- Sits between the flexible gear cup and the output hub of a robot's shoulder reducer. It centres the cup on the hub and clamps the output bearing's inner ring.
- Datum: the inner ring's end face. The ring is 30 mm inside and 40 mm outside; the outer ring beside it must stay free.
- The hub's end is 0.15 mm below that face, with a 13 mm bore. A small bearing sits in it 1.5 mm below the datum.
- Gear cup: boss 32 mm across, bore 16 mm, the thin flexing floor round the boss set back 0.3 mm from its face; eight M3 screws and four 3 mm dowels on a 24 mm circle go through into the hub, dowels midway between screws.
- A 7 mm shaft spins through the middle.
- Peak torque 82 N m. Each millimetre here lengthens the joint.
- In grease; 60 a year.

Two parts must share one axis, so the disc has a spigot on each side: 15.96 mm into the gear cup and 12.96 mm into the hub. The hub's spigot is 1.2 mm high, which keeps it 0.3 mm off the small bearing.

The disc is 37 mm across. It covers the inner ring from 30 to 37 mm and stays clear of the outer one. As the hub ends 0.15 mm lower, the screws press the disc onto the ring and not onto the hub.

The screws stand 3 mm inside the ring's bore, so they bend the disc. That calls for steel, and C45 at 3 mm keeps the joint short.

The torque goes through the dowels: 82 / (4 × 0.012) = 1.7 kN each. Their holes are reamed to 3.02 mm and held within 0.02 mm, so that all four share it. Screw holes are 3.4 mm, and a 7.6 mm bore clears the shaft. The disc is turned, drilled, reamed and blackened.

The part in FreeCAD (millimetres):

```python
"""Clamp disc 20. Centres the flexspline on the hub, and clamps the bearing's inner ring.
Drawn with the hub's side up: the inner ring's end face is at z = 41.8, and z = 0 is the mounting face of the reducer cartridge."""

import math
import FreeCAD as App
import Part
from FreeCAD import Vector

FIT = 0.04
SLIP = 0.02
cover, tail, neck, disc, shoulder = 10, (6, 13, 5), 7, 3, 37
length, bore, stand = 33.5, 16, 4.7
boss_circle, boss_screws, boss_screw = 24, 8, (3, 16)
pins, pin = 4, (3, 12)
# stations along the cartridge, from its mounting face
z_hub = cover - stand
z_cup = z_hub + length
z_roller = z_cup + disc
CLEAR = {2: 2.4, 2.5: 2.9, 3: 3.4, 4: 4.5, 5: 5.5, 6: 6.6, 8: 9}


def ring_of(across, count, start=0):
    turns = [math.radians(start + 360 * k / count) for k in range(count)]
    return [(across / 2 * math.cos(a), across / 2 * math.sin(a)) for a in turns]


def spun(*points):
    """Revolves an outline of (diameter, z), or (diameter, z, chamfer), about Z."""
    outline = []
    for k, (across, z, *size) in enumerate(points):
        here = Vector(across / 2, 0, z)
        sides = [Vector(p[0] / 2, 0, p[1]) for p in (points[k - 1], points[(k + 1) % len(points)])]
        outline += [here + (side - here).normalize() * size[0] for side in sides] if size else [here]
    face = Part.Face(Part.makePolygon(outline + [outline[0]]))
    return face.revolve(Vector(0, 0, 0), Vector(0, 0, 1), 360)


def rods(points, across, start, end):
    return [Part.makeCylinder(across / 2, end - start, Vector(x, y, start)) for x, y in points]


def boss_pins():
    """The dowels that carry the flexspline's torque into the hub."""
    return ring_of(boss_circle, pins, 180 / boss_screws)


hole = neck + 0.6
plate = spun((hole, z_cup - 2), (bore - FIT, z_cup - 2, 0.3), (bore - FIT, z_cup), (shoulder, z_cup), (shoulder, z_roller), (tail[1] - FIT, z_roller),
             (tail[1] - FIT, z_roller + 1.2, 0.3), (hole, z_roller + 1.2))
plate = plate.cut(rods(ring_of(boss_circle, boss_screws), CLEAR[boss_screw[0]], z_cup, z_roller))
plate = plate.cut(rods(boss_pins(), pin[0] + SLIP, z_cup, z_roller))

result = plate
Part.show(result)
```
